Between a gearmotor and the toothed pulley of a track belt, this shaft passes on the torque and keeps the belt's pull off the reducer. Lengths count from the gearmotor's face.

- Gearmotor shaft: 14 mm, 30 mm long, with a 5 mm key from 6 to 28 mm that stands 2 mm proud. Round it, a 40 mm pilot stands 3 mm out from the gearmotor's face.
- A hub surrounds the shaft with a 27 mm bore up to 56 mm. It holds a 6002 bearing (15 × 32 × 9) from 56 to 65 mm, whose outer ring slides, so its inner ring must be tight.
- A sleeve, 15 × 20 × 11 mm, follows for the seal.
- The pulley's bore is 15 mm, from 76 to 97 mm, with a 5 mm keyway for a standard key 16 mm long. An M6 screw and washer clamp it.
- Torque: 8.5 N m, peak 16, at 150 rpm and both ways. The belt runs at 63 mm.
- Wet surroundings. 400 a year.

The belt runs only 2.5 mm from the bearing's middle, so the bearing takes its pull and the shaft sees mostly torque. At 16 N m the plain 15 mm section works at 24 MPa and the slotted socket at about 35; stainless 303 is ample and turns well.

The motor end is a socket, 24 mm outside, which turns in the hub with 1.5 mm to spare. It is reamed 14 H7, with a slot through its wall for the key. The slot is open at the end, so the gearmotor plugs in from behind with no screw to reach.

A 20 mm shoulder at 56 mm locates the bearing. The journal there is 15.01 mm, tight in the ring, and beyond it 14.96 mm, so that sleeve and pulley slide on. The keyseat is 3 mm deep and centred at 86 mm. The shaft ends at 96.5 mm, half a millimetre inside the pulley, so the M6 screw clamps pulley, sleeve and bearing ring against the shoulder.

The part in CadQuery (millimetres):

```python
"""Drive shaft. Its slotted socket takes the gearmotor's shaft and key. z counts from the gearmotor's face."""

import math
import cadquery as cq

PITCH = {3: 0.5, 4: 0.7, 5: 0.8, 6: 1.0, 8: 1.25}
BEARINGS = {6000: (10, 15.1, 26, 8), 6002: (15, 20.4, 32, 9), 6202: (15, 21.4, 35, 11)}
FIT = 0.04  # play of a slip fit, off the shaft
JOURNAL_PRESS = 0.01
LEAD = 0.5  # lead-in chamfer
HUB_SEAT = 56
MOTOR_SHAFT = 14
SHAFT_D = 15
SLEEVE_D = 20
SOCKET_D, SOCKET_START, SOCKET_DEPTH, SOCKET_SLOT, SOCKET_END, SHAFT_L = 24, 4.5, 28, 26, 41, 96.5
KEY_W = 5
KEY_L = 16
KEY_DEPTH = 3
KEY_Z = 86
END_TAP = 15  # depth of the M6 thread in the pulley's end


def half_section(corners):
    """The profile to revolve about z, through corners (diameter, z)."""
    return cq.Workplane("XZ").polyline([(d / 2, z) for d, z in corners]).close()


def blind_hole(d, depth):
    """A hole up from the origin that ends in the point of a 118 degree drill."""
    tip = d / 2 / math.tan(math.radians(59))
    return half_section([(0, 0), (d, 0), (d, depth), (0, depth + tip)]).revolve(360, (0, 0, 0), (0, 1, 0))


def tapped_hole(m, depth):
    return blind_hole(m - PITCH[m], depth + 3 * PITCH[m]).union(cq.Workplane("XY").circle(m / 2).extrude(depth))


def keyseat(z, shaft=SHAFT_D, width=KEY_W, depth=KEY_DEPTH):
    return cq.Workplane("YZ", origin=(shaft / 2 - depth, 0, z)).slot2D(KEY_L, width, 90).extrude(width)


journal, tight = HUB_SEAT + BEARINGS[6002][3], SHAFT_D + JOURNAL_PRESS
part = half_section([
    (0, SOCKET_START),
    (SOCKET_D - 2 * LEAD, SOCKET_START),
    (SOCKET_D, SOCKET_START + LEAD),
    (SOCKET_D, SOCKET_END - LEAD),
    (SOCKET_D - 2 * LEAD, SOCKET_END),
    (SLEEVE_D, SOCKET_END),
    (SLEEVE_D, HUB_SEAT),
    (tight, HUB_SEAT),
    (tight, journal - 1),
    (SHAFT_D - FIT, journal),
    (SHAFT_D - FIT, SHAFT_L - LEAD),
    (SHAFT_D - FIT - 2 * LEAD, SHAFT_L),
    (0, SHAFT_L),
]).revolve(360, (0, 0, 0), (0, 1, 0))

socket_slot = (
    cq.Workplane("YZ", origin=(MOTOR_SHAFT / 2 - 1, 0, SOCKET_START))
    .slot2D(2 * SOCKET_SLOT, KEY_W + FIT, 90)
    .extrude(SOCKET_D)
)

result = (
    part
    .cut(blind_hole(MOTOR_SHAFT, SOCKET_DEPTH).translate((0, 0, SOCKET_START)))
    .cut(tapped_hole(6, END_TAP).rotate((0, 0, 0), (1, 0, 0), 180).translate((0, 0, SHAFT_L)))
    .cut(socket_slot)
    .cut(keyseat(KEY_Z))
)
```
